- Top sheet of a six-rotor drone's hub. With a lower plate 28 mm beneath, it holds six arms, every 60° from 0°. Datum: hub centre.
- Arm clamps: M3 bolts 55 and 105 mm out, 16 mm to each side of every arm's line. At full thrust an arm pushes up with 140 N at its outer pair and pulls down with 120 N at its inner pair.
- Midway between arms, supply plugs of 5 × 10 mm stand 85 mm out, their tops level with the plate. Fingers must pull them from above.
- Control board: M3 on a 45 mm square; its leads rise through the centre.
- Cover posts: M3, 46 mm out, at 30°, 150°, 210° and 330°.
- Mast screw: M3, 108 mm out at 270°.
- Thin leads pass 85 mm out, 20 mm beside the arms at 0°, 180° and 240°.
- Outdoors, dry. 100 a year.

The plate ties bolts together and gives access; it needs little thickness. I cut it by laser from 1.5 mm 6061-T6, and chamfer rim and openings on the mill, because a sheet this wide and limp would suffer in a tumbler.

The outline is a hexagon 224 mm across its flats, which leaves 7 mm from the outer bolts' centres to the edge. Its corners are cut back to 118 mm from the centre, still 10 mm beyond the mast screw.

Six windows of 36 × 20 mm, long side outward, let two fingers reach each plug. The lead slots, 24 × 9 mm, repeat on both sides of every arm; where no lead passes, they save weight. About 6.7 mm of sheet remains between slot and window. A 36 × 12 mm slot along each arm's line takes out more metal between the clamps. The centre hole is 26 mm, with room for a rubber grommet.

The part in CadQuery (millimetres):

```python
"""Upper plate."""

import math
import cadquery as cq


def sin(degrees):
    return math.sin(math.radians(degrees))


def cos(degrees):
    return math.cos(math.radians(degrees))


M3_CLEAR = 3.4
ARMS = [60 * k for k in range(6)]
BAYS = [a + 30 for a in ARMS]
SHEET_T = 1.5
HUB_FLAT = 112
HUB_CORNER = 118
HUB_HOLE = 26
CABLE_SLOT_AT, CABLE_SLOT, VENT_SLOT, WINDOW_R, WINDOW = (85, 20), (24, 9, 4), (36, 12), 80, (36, 20, 6)
CLAMP_BOLTS = 32
ROOT_CLAMPS = (55, 105)
POST_R = 46
POST_ANGLES = (30, 150, 210, 330)
MAST_Y = -108
BOARD_HOLES = 45


def rounded_block(length, width, radius):
    """A sheet-thick block with rounded corners, for cutting windows."""
    return (
        cq.Workplane("XY")
        .box(length, width, SHEET_T, centered=(True, True, False))
        .edges("|Z")
        .fillet(radius)
    )


def hub_plate():
    """What the two hub plates share: outline, clamp holes, cable slots and a lightening slot along each arm."""
    flats = (
        cq.Workplane("XY")
        .polygon(6, 2 * HUB_FLAT / cos(30))
        .extrude(SHEET_T)
        .rotate((0, 0, 0), (0, 0, 1), 30)
    )
    corners = cq.Workplane("XY").polygon(6, 2 * HUB_CORNER / cos(30)).extrude(SHEET_T)
    hub = flats.intersect(corners).edges("|Z").fillet(10)

    clamp_holes = (
        cq.Workplane("XY")
        .pushPoints([(r, s * CLAMP_BOLTS / 2) for r in ROOT_CLAMPS for s in (-1, 1)])
        .circle(M3_CLEAR / 2)
        .extrude(SHEET_T)
    )
    vent_slot = (
        cq.Workplane("XY")
        .center(sum(ROOT_CLAMPS) / 2, 0)
        .slot2D(*VENT_SLOT)
        .extrude(SHEET_T)
    )
    cable_slots = [
        rounded_block(*CABLE_SLOT).translate((CABLE_SLOT_AT[0], s * CABLE_SLOT_AT[1], 0))
        for s in (-1, 1)
    ]
    for a in ARMS:
        for opening in (clamp_holes, vent_slot, *cable_slots):
            hub = hub.cut(opening.rotate((0, 0, 0), (0, 0, 1), a))
    return hub


def board_seat():
    """The cable hole and the control board's 45 mm pattern."""
    return (
        cq.Workplane("XY")
        .circle(HUB_HOLE / 2)
        .extrude(SHEET_T)
        .union(
            cq.Workplane("XY")
            .rarray(BOARD_HOLES, BOARD_HOLES, 2, 2)
            .circle(M3_CLEAR / 2)
            .extrude(SHEET_T)
        )
    )


plate = hub_plate().cut(board_seat())

# fingers reach the speed controllers' supply plugs through these windows
window = rounded_block(*WINDOW).translate((WINDOW_R, 0, 0))
for a in BAYS:
    plate = plate.cut(window.rotate((0, 0, 0), (0, 0, 1), a))

plate = plate.cut(
    cq.Workplane("XY")
    .pushPoints([(0, MAST_Y), *[(POST_R * cos(a), POST_R * sin(a)) for a in POST_ANGLES]])
    .circle(M3_CLEAR / 2)
    .extrude(SHEET_T)
)

result = plate
```
